We need a mount that holds a small air pump in a bedside unit and keeps its buzz out of the housing.

Datum is the pump's axis, horizontal. You have the motor to grip: 28 mm diameter, 38 mm long, running warm. The pump weighs 160 g. Below it the housing has two screw bosses, their tops 12 mm under the axis and 21 mm to either side. The screws have a shoulder of 4.5 mm diameter, 2.5 mm long, that seats on the boss, and a 7 mm washer head. Two ribs under the motor form a trough of 17 mm radius about the axis.

If the unit is dropped, a separate wall stops the pump after 2 mm of sliding head first. The other way, its 34 mm head comes up against your part. 30,000 a year.

The buzz has to cross rubber on every path, so the mount is one EPDM moulding that touches the motor all round and passes under the screw heads too.

The tube is 24 mm long and 34 mm outside. Its bore is 26.9 mm, so the 28 mm motor stretches it by 4% and is held by friction, without a clip. Off the motor, the outside matches the ribs' trough. On it, the outside grows to about 34.9 mm, so the ribs press up to 0.5 mm into the rubber and support the weight without play.

Two ears, in one 13 x 50 mm plate 3 mm thick, lie on the bosses. Their holes are 4.5 mm, to fit the screw shoulders. The shoulder is 2.5 mm long, so the head squeezes the ear by 0.5 mm, a sixth, however hard the screw is driven. That keeps the ear firm but still springy.

It is pressed in a shut mould, with pins on a slide for the ears' holes.

The part in OpenSCAD (millimetres):

```openscad
// Pump sleeve. Stretched by 4% over the motor; its ears are screwed to the base

$fn = 96;

PUMP_Z = 23;
MOTOR_D = 28;
SLEEVE_L = 24;
SLEEVE_T = 3;
EAR_REACH = 21;
EAR_Z = 11;
SHOULDER_D = 4.5;

eps = 0.01;

module rounded_rectangle(size, r) {
    offset(r = r)
        square([size[0] - 2 * r, size[1] - 2 * r], center = true);
}

module ears() {
    translate([0, 0, EAR_Z - PUMP_Z])
        linear_extrude(SLEEVE_T)
            difference() {
                rounded_rectangle([13, 2 * EAR_REACH + 8], 4);
                for (y = [-EAR_REACH, EAR_REACH])
                    translate([0, y])
                        circle(d = SHOULDER_D);
            }
}

difference() {
    union() {
        rotate([0, 90, 0])
            cylinder(r = MOTOR_D / 2 + SLEEVE_T, h = SLEEVE_L, center = true);
        ears();
    }
    rotate([0, 90, 0])
        cylinder(d = 0.96 * MOTOR_D, h = SLEEVE_L + 2 * eps, center = true);
}
```
